Each of a gripper's eight heads hangs from a cross arm by a sprung vertical stem, and this block joins the two, carrying up to 220 N when only two heads hold the panel. From the stem's axis and the block's mid-height: the arm, a tube 30 mm wide and 40 mm high, is centred 35 mm to one side and is held from its far side by a cap with two M6 screws 27 mm above and below; the stem runs in a guide sleeve 20.97 mm across, from 34 mm below to a collar 34 mm above; a spring 25 mm across surrounds the sleeve's lower end and needs 22 mm of depth; and an M8 screw, 11 mm up, keeps the stem from turning. Some blocks also carry an air valve on one side, with M4 screws at 15 mm toward the front, 26 mm up, and 15 mm toward the arm, 4 mm down. The shop needs 160 a year.

The stem must stand square to the arm, so sleeve seat and arm notch belong in one solid piece. It is milled from 6061, 62 x 30 x 68 mm.

The sleeve's seat is a 21 mm bore, and 0.03 mm of play leaves room for adhesive. From below, a recess of 26 mm, 22 mm deep, takes the spring around the sleeve. Spring and guide thus share the same height, and 46 mm of seat remain for the bond. The recess leaves only 2 mm of wall at the sides, which merely enclose the spring.

The notch for the arm is 40.6 mm high and 22 mm deep. The tube stands out of it by 8 mm, so the cap clamps the tube and not the block. The lands above and below are 13.7 mm high and hold the M6 threads.

At 35 mm from the arm, 220 N twists the joint by 7.7 N m, only 143 N at each screw. Every block gets the valve's two M4 threads, so there is one version.

CAD program (CadQuery, mm):

```python
"""Holder block."""

import cadquery as cq

PITCH = {3: 0.5, 4: 0.7, 5: 0.8, 6: 1, 8: 1.25, 10: 1.5, 12: 1.75}  # ISO 261 coarse
TAP_DRILL = {3: 2.5, 4: 3.3, 5: 4.2, 6: 5, 8: 6.8, 10: 8.5, 12: 10.2}
DRILL_POINT = 0.3  # of the diameter, at 118 degrees
DOG_D = 8
DOG_Z = 11
STEM_OFFSET = 35  # from the arm's centre
BLOCK_W, BLOCK_H, BLOCK_NOSE, BLOCK_SPLIT = 30, 68, 20, 42
HOLDER_SCREW_Z = 27
HOLDER_THREAD = 13
RECESS_D = 26
RECESS_DEPTH = 22
SLEEVE_SEAT = 21
LANDING_SCREWS = [(15, 26), (-15, -4)]
LANDING_THREAD = 9
BAR_W = 30
BAR_H = 40
BAR_PLAY = 0.6


def drill_depth(size, thread):
    return thread + 3 * PITCH[size]


def tapped(size, thread):
    """A tapped hole to cut, from the origin along -z."""
    drill, depth = TAP_DRILL[size], drill_depth(size, thread)
    return (
        cq.Workplane("XZ")
        .polyline([
            (0, 0),
            (size / 2, 0),
            (size / 2, -thread),
            (drill / 2, -thread),
            (drill / 2, -depth),
            (0, -depth - DRILL_POINT * drill),
        ])
        .close()
        .revolve(360, (0, 0, 0), (0, 1, 0))
    )


block = (
    cq.Workplane("XY")
    .box(BLOCK_NOSE + BLOCK_SPLIT, BLOCK_W, BLOCK_H)
    .translate(((BLOCK_NOSE - BLOCK_SPLIT) / 2, 0, 0))
    .faces("<Z")
    .workplane(origin=(0, 0, 0))
    .cboreHole(SLEEVE_SEAT, RECESS_D, RECESS_DEPTH)
    .faces("<Z or >Z")
    .edges("%CIRCLE")
    .chamfer(0.5)
)

bar = cq.Workplane("XY").box(BAR_W, BLOCK_W, BAR_H + BAR_PLAY).translate((-STEM_OFFSET, 0, 0))
block = block.cut(bar)

holder_screw = tapped(6, HOLDER_THREAD).rotate((0, 0, 0), (0, 1, 0), -90)
for s in (-1, 1):
    block = block.cut(holder_screw.translate((-BLOCK_SPLIT, 0, s * HOLDER_SCREW_Z)))

dog = cq.Workplane("YZ", origin=(0, 0, DOG_Z)).circle(DOG_D / 2).extrude(BLOCK_NOSE)
block = block.cut(dog)

landing_screw = tapped(4, LANDING_THREAD).rotate((0, 0, 0), (1, 0, 0), -90)
for x, z in LANDING_SCREWS:
    block = block.cut(landing_screw.translate((x, BLOCK_W / 2, z)))

result = block
```
